A linear slide's belt is tensioned inside this end block, where a fork 45.1 mm wide and 58 high, standing on height 7, slides along the axis and is drawn back by screws in an end plate. From the inner face, the fork occupies 40 to 100 mm and needs some 5 mm more for tensioning, and an M5 set screw must press it sideways at 93 mm, height 28. Four M5 tie rods at ±29.5, heights 14 and 61, reach 64 mm into the block and end in sleeve nuts 8.5 across and 25 long, 11 mm of which is screwed on; each pulls 4 kN. The outline is the body's 80 x 75 with M3 nut slots at heights 14 and 61, there are 4 mm dowels and M4 end plate screws at ±34, height 38, and a sealing strip lies on top. Yearly need: 1,000.

The fork needs a long straight guide, and an extrusion gives it without milling: the walls stay as extruded, 45.6 apart, which leaves the fork 0.5 mm of play for the set screw to take up. I saw 107 mm lengths of 6063-T6, face and drill them, mill the four pockets in the side slots, and anodise. That length leaves 7 mm behind the fork.

Each sleeve nut goes in from the outer face down a 9 mm counterbore and seats 53 mm from the inner face. The ring under it has 33 mm², so 4 kN presses with about 120 MPa, which 6063-T6 stands. The counterbore has 1.5 mm of metal to the side slot and 2.2 mm to the fork's room, so there is no space for a larger nut. Pockets in the side slots lie over the nuts' ends. The set screw's thread runs through one wall, 17 mm thick.

The part in CadQuery (millimetres):

```python
"""Idler block."""

import math
import cadquery as cq

body_w, body_h = 80, 75
profile_l = 414
spacer_t = 5
block_l = 107
top_r = 3
foot_r = 1.5
die_r = 0.4
side = body_w / 2
block_x = profile_l / 2 + spacer_t
slot_z = (14, 61)
slot_open, slot_lip, slot_w, slot_depth = 5, 1.5, 8.4, 4.5
line_z, line_w, line_depth = 46, 2, 1.5
pocket_w = 9
pocket_r = 3.5
head_pocket_x, head_pocket_l, head_pocket_depth = 73, 22, 8
opening_w, lip_z = 36, 70.5
block_room_w, block_floor = 45.6, 7  # the tension fork slides between the walls as they are extruded
pitch = {3: 0.5, 4: 0.7, 5: 0.8, 6: 0.75}  # M6 is a fine thread, not used in this part
tap_drill = {3: 2.5, 4: 3.3, 5: 4.2}
clear = {3: 3.4, 4: 4.5, 5: 5.5}
counterbore = {3: 6, 5: 9}
tie_y = 29.5
tie_l = 500
tie_grip = 12
tie_nut_grip = 11
tie_seat = tie_l - tie_grip - tie_nut_grip - 2 * block_x  # from the idler block's inner face
wall_hole_y, wall_hole_z = 34, 38  # end plate screws, and the dowels in line with them
plate_thread = 10
dowel_d = 4
dowel_depth = 8
dowel_play = 0.02
dowel_lead = 0.3
dowel_drill = 3.8
reamer_room = 2
pulley_span = 531  # between the axes of the belt's two pulleys
drive_x = -263
idler_x = drive_x + pulley_span
fork_gap = 30
fork_back = 14
lock_z = 28
lock_x = idler_x + fork_gap + fork_back / 2


def figure(corners):
    """A flat figure through corners (u, v), or (u, v, radius) where they are rounded."""
    points = [corner[:2] for corner in corners]
    sketch = cq.Sketch().polygon(points + points[:1])
    for radius in sorted({corner[2] for corner in corners if len(corner) > 2}):
        spots = [corner[:2] for corner in corners if corner[2:] == (radius,)]
        sketch = (
            sketch.reset()
            .vertices()
            .filter(lambda v: any(math.dist((v.X, v.Y), spot) < 1e-6 for spot in spots))
            .fillet(radius)
        )
    return sketch.reset()


def both_sides(half):
    """The corners of a symmetric section, from those of its right half."""
    return half + [(-corner[0], *corner[1:]) for corner in reversed(half)]


def t_slot(opening, lip, width, depth):
    """The corners of a T-slot, as (across, into the wall)."""
    half = [(width / 2, depth), (width / 2, lip), (opening / 2, lip), (opening / 2, 0)]
    return [(-u, v) for u, v in reversed(half)] + half


def flank():
    """The side wall that the profile and both blocks share, from the foot up to the lip."""
    low, high = ([(side - v, z + u, die_r) for u, v in t_slot(slot_open, slot_lip, slot_w, slot_depth)] for z in slot_z)
    line = [(side - v, line_z + u * line_w / 2, die_r) for u, v in ((-1, 0), (-1, line_depth), (1, line_depth), (1, 0))]
    return [(side, 0, foot_r), *low, *line, *high, (side, body_h, top_r)]


def block_corners():
    room = [(opening_w / 2, body_h, die_r), (opening_w / 2, lip_z, die_r), (block_room_w / 2, lip_z, die_r), (block_room_w / 2, block_floor, die_r)]
    return both_sides(flank() + room)


def drill_depth(size, depth):
    return depth + 3 * pitch[size]


tie_spots = [(s * tie_y, z) for s in (-1, 1) for z in slot_z]
wall_spots = [(s * wall_hole_y, wall_hole_z) for s in (-1, 1)]
inner_face = cq.Workplane("YZ")
outer_face = cq.Workplane("YZ", origin=(block_l, 0, 0))


def end_block():
    """A length of the block extrusion along +x from its inner face, with the holes for the dowels and the end plate."""
    dowel_hole_d = dowel_d + dowel_play
    return (
        cq.Workplane("YZ")
        .placeSketch(figure(block_corners()))
        .extrude(block_l)
        .copyWorkplane(outer_face)
        .pushPoints(wall_spots)
        .circle(4 / 2)
        .cutBlind(-plate_thread)
        .pushPoints(wall_spots)
        .circle(tap_drill[4] / 2)
        .cutBlind(-drill_depth(4, plate_thread))
        .copyWorkplane(inner_face)
        .pushPoints(wall_spots)
        .circle(dowel_hole_d / 2)
        .cutBlind(dowel_depth)
        .pushPoints(wall_spots)
        .circle(dowel_hole_d / 2 + dowel_lead)
        .cutBlind(dowel_lead, taper=45)
        .pushPoints(wall_spots)
        .circle(dowel_drill / 2)
        .cutBlind(dowel_depth + reamer_room)
    )


part = (
    end_block()
    .copyWorkplane(outer_face)
    .pushPoints(tie_spots)
    .cboreHole(clear[5], counterbore[5], block_l - tie_seat)
    .copyWorkplane(cq.Workplane("XZ", origin=(lock_x - block_x, side, lock_z)))
    .circle(5 / 2)
    .cutBlind(side)
)

# pockets over the ends of the sleeve nuts
pockets = (
    cq.Workplane("XZ", origin=(0, side, 0))
    .pushPoints([(head_pocket_x + head_pocket_l / 2, z) for z in slot_z])
    .rect(head_pocket_l, pocket_w)
    .extrude(head_pocket_depth)
    .edges("|Y")
    .fillet(pocket_r)
)

result = part.cut(pockets).cut(pockets.mirror("XZ"))
```
